At the tip of each arm, a multirotor has a nacelle with a motor above and one below. Its outer end is open and needs closing against rain.

Measured from the rotor's axis outward, and from the arm's plane up or down:

- The nacelle's core ends in a flat face, 44 × 44 mm, at 30 mm. It has four M3 blind threads at ±17 mm both ways, and a 40 mm pocket in the middle.
- Two side plates widen from the core's corners (30 mm out, ±22 mm) to points 58 mm out and ±62 mm. Their outer faces are 46.4 mm apart. On the rear nacelle, one of the three, a rail lies against each of these faces and runs on outward to 172 mm, with an 18 mm round weight between the two at 155 mm. The cover sits between these rails.
- The motors' undersides are at ±63 mm and mustn't be touched.
- The cover carries no load but air and vibration, and comes off from outside.
- Yearly need: 75.

The cover follows three flat faces in a row, so one strip of sheet with two folds closes the whole end. I use 0.91 mm 5052-H32, which folds without cracking. It is laser-cut, folded, tumbled to remove burrs, and anodised.

The middle lies on the core and covers its pocket. Each wing turns outward by 35° and follows the side plates' sloping edges. The strip is 46 mm wide, so it covers most of those edges as well as the gap between them. The wings stop at ±61 mm, 2 mm short of the motors.

The rear nacelle sets this width. A strip of the full 46.4 mm would have about 0.02 mm of play between the rails, less than laser cutting holds, so the cover could jam. 46 mm gives 0.2 mm a side, and still covers 1 mm of each side plate's 1.2 mm edge.

Four 3.4 mm holes match the core's threads. The inner bend radius is 1 mm. It ends about 1.5 mm from an M3 button head, so the heads sit on flat metal. The wings need no screws of their own: they are short, carry only air load, and lie against the side plates' edges. The folds don't stiffen them against bending outward, but 1 N at a wing's tip moves it by only about 0.2 mm.

The model, in CadQuery:

```python
"""Nose cover."""

import math
import cadquery as cq

T_COVER = 0.91
CLEAR = {3: 3.4, 4: 4.5, 5: 5.5}
CORE_OUT = 30
CORE_W = 44
COVER_SCREW = 17
CHEEK_NOSE = (58, 62)
COVER_R = 1
COVER_W = 46  # leaves 0.2 a side between the rear nacelle's rails


def both_sides(upper):
    return upper + [(x, -y) for x, y in upper[::-1]]


HALF = CORE_W / 2
TIP = (CHEEK_NOSE[0] - 0.7, CHEEK_NOSE[1] - 1)
NOSE_PATH = both_sides([TIP, (CORE_OUT, HALF)])

# The other face of the sheet, one thickness further forward
bend = math.atan2(TIP[0] - CORE_OUT, TIP[1] - HALF)
FAR_PATH = both_sides(
    [
        (TIP[0] + T_COVER * math.cos(bend), TIP[1] - T_COVER * math.sin(bend)),
        (CORE_OUT + T_COVER, HALF - T_COVER * math.tan(bend / 2)),
    ]
)

cover = (
    cq.Workplane("XZ")
    .polyline(NOSE_PATH + FAR_PATH[::-1])
    .close()
    .extrude(COVER_W / 2, both=True)
)
# Bends: inner radius in front, outer radius at the back
cover = cover.edges("|Y").edges(">>X[1]").fillet(COVER_R)
cover = cover.edges("|Y").edges("<X").fillet(COVER_R + T_COVER)

screws = (
    cq.Workplane("YZ", origin=(CORE_OUT, 0, 0))
    .rarray(2 * COVER_SCREW, 2 * COVER_SCREW, 2, 2)
    .circle(CLEAR[3] / 2)
    .extrude(T_COVER)
)

result = cover.cut(screws)
```
